Upper shell of a wheelchair's joystick pod, used in rain. Datum: middle of the parting plane, in mm.

- The base's rim is 74 × 170 with 20 mm corners. A 2 mm foam gasket on it must be squeezed to 1.4.
- Screws 2.9 mm come from below, 22 either side, 58 ahead and 66 behind.
- A circuit board hangs inside by 2.2 mm screws, 25 either side, 44 ahead and 8 behind, its top face 7.4 up.
- Joystick: 24 mm opening 32 behind, two M3 screws 12.5 off its centre both ways, diagonally.
- M12 push button 60 ahead.
- Five 9 mm keys: 13 either side at 14 ahead and 1 behind, one central at 6.5 ahead. They are moulded on one rubber mat, 42 wide, 33 long and 0.9 thick, centred 6.5 ahead, whose edge is bonded under the lid.
- Eight 3 mm light pipes: threes at 8 pitch, 44 and 37 ahead; one 24 either side, 3 ahead.
- Horn port 18 right, 36.5 ahead.
- 250 a year, no mould.

With this many openings and bosses, and no mould, the lid is printed in PA12 powder. The shell is 2.5 mm thick and 16 mm high, with sides leaning 4 degrees and a 9 mm rounding round the top, where the hand rests.

The gasket must not depend on how hard someone turns a screw. The four screw bosses therefore reach down to the parting plane and stand on the base, while the rim stops 1.4 mm above it. Tightened fully, the foam is always squeezed from 2 to 1.4. The bosses are 8 mm across with 2.3 mm pilot holes.

Four 6 mm bosses end 7.4 mm up and set the board's height. Key openings are 9.8 mm, 0.4 clear all round, so a key can't bind. Rain that runs through these gaps is stopped by the mat, which has at least 3 mm of flat roof round the openings for its bond. The light pipes get 3.1 mm holes and are glued in, the button 12.2, and the horn a 3 mm port that a membrane can close from inside.

CAD program (FreeCAD, mm):

```python
"""Pod lid. Its bosses stand on the base, and leave its rim the height of the squeezed gasket above it."""

import math
import FreeCAD as App
import Part
from FreeCAD import Vector

CLEAR = {3: 3.4, 4: 4.5, 5: 5.5, 6: 6.6, 8: 8.5, 10: 10.5}
GASKET_FITTED = 1.4
BOARD_T = 1.6
POD_W, POD_L, POD_R, POD_LID, POD_WALL = 74, 170, 20, 16, 2.5
POD_SCREWS = [(x, y) for x in (-22, 22) for y in (-58, 66)]
STICK_Y = 32
STICK_HOLE = 24
STICK_SCREW = 12.5
KEYPAD_Y = -18
KEYPAD_Z = 5.8
KEYPAD_HOLES = [(x, y) for x in (-25, 25) for y in (-26, 26)]
KEYS_Y, KEY_D = 11.5, 9
KEYS = {"slower": (13, KEYS_Y - 7.5), "faster": (-13, KEYS_Y - 7.5), "horn": (0, KEYS_Y), "drive": (-13, KEYS_Y + 7.5), "lift": (13, KEYS_Y + 7.5)}
LAMPS = {"battery": [(x, -26) for x in (8, 0, -8)], "speed": [(x, -19) for x in (8, 0, -8)], "mode": [(x, 15) for x in (-24, 24)]}
PIPES = [at for row in LAMPS.values() for at in row]
PIPE_D = 3
SOUNDER = (-18, -18.5)
SOUND_PORT = 3
BUTTON_Y = -60
BUTTON_D = 12


def outline(w, l, r, z):
    """A wire round a centred rectangle with rounded corners, counter-clockwise, at height z."""
    x, y = w / 2 - r, l / 2 - r
    corners = [(x, -y, -90), (x, y, 0), (-x, y, 90), (-x, -y, 180)]

    def on(corner, a):
        a = math.radians(a)
        return Vector(corner[0] + r * math.cos(a), corner[1] + r * math.sin(a), z)

    edges = []
    for k, corner in enumerate(corners):
        a = corner[2]
        edges.append(Part.Arc(on(corner, a), on(corner, a + 45), on(corner, a + 90)).toShape())
        edges.append(Part.LineSegment(on(corner, a + 90), on(corners[(k + 1) % 4], a + 90)).toShape())
    return Part.Wire(edges)


def drill(at, d, depth):
    """The cylinder that cuts a hole upwards from a point."""
    return Part.makeCylinder(d / 2, depth, Vector(*at))


def cushion(high, edge, lean=3, inset=0):
    """A drafted block on the pod's outline with its top edge rounded; inset gives the same block a skin further in."""
    slope = math.tan(math.radians(lean))
    top = high - inset
    wires = []
    for z in (0, top):
        d = inset + z * slope
        wires.append(outline(POD_W - 2 * d, POD_L - 2 * d, POD_R - d, z))
    block = Part.makeLoft(wires, True, True)
    rim = [e for e in block.Edges if e.CenterOfMass.z > top - 0.001]
    return block.makeFillet(edge - inset, rim)


def stick_screws():
    return [(s * STICK_SCREW, STICK_Y + s * STICK_SCREW) for s in (1, -1)]


under = POD_LID - POD_WALL
part = cushion(POD_LID, 9, 4).cut(cushion(POD_LID, 9, 4, POD_WALL))
part = part.cut(Part.makeBox(POD_W + 20, POD_L + 20, GASKET_FITTED + 10, Vector(-POD_W / 2 - 10, -POD_L / 2 - 10, -10)))

bosses = [Part.makeCylinder(4, under + 0.5, Vector(x, y, 0)) for x, y in POD_SCREWS]
for x, y in KEYPAD_HOLES:
    bosses.append(Part.makeCylinder(3, under + 0.5 - KEYPAD_Z - BOARD_T, Vector(x, KEYPAD_Y + y, KEYPAD_Z + BOARD_T)))
part = part.multiFuse(bosses).removeSplitter()

holes = []
for x, y in POD_SCREWS:
    holes.append(drill((x, y, 0), 2.3, 11))
for x, y in KEYPAD_HOLES:
    holes.append(drill((x, KEYPAD_Y + y, KEYPAD_Z), 1.7, POD_LID - KEYPAD_Z - 1.5))
holes.append(drill((0, STICK_Y, under), STICK_HOLE, POD_WALL))
holes.append(drill((0, BUTTON_Y, under), BUTTON_D + 0.2, POD_WALL))
for x, y in stick_screws():
    holes.append(drill((x, y, under), CLEAR[3], POD_WALL))
for places, d in ((KEYS.values(), KEY_D + 0.8), (PIPES, PIPE_D + 0.1), ([SOUNDER], SOUND_PORT)):
    for x, y in places:
        holes.append(drill((x, KEYPAD_Y + y, under - 1), d, POD_WALL + 1))

result = part.cut(holes).removeSplitter()
Part.show(result)
```
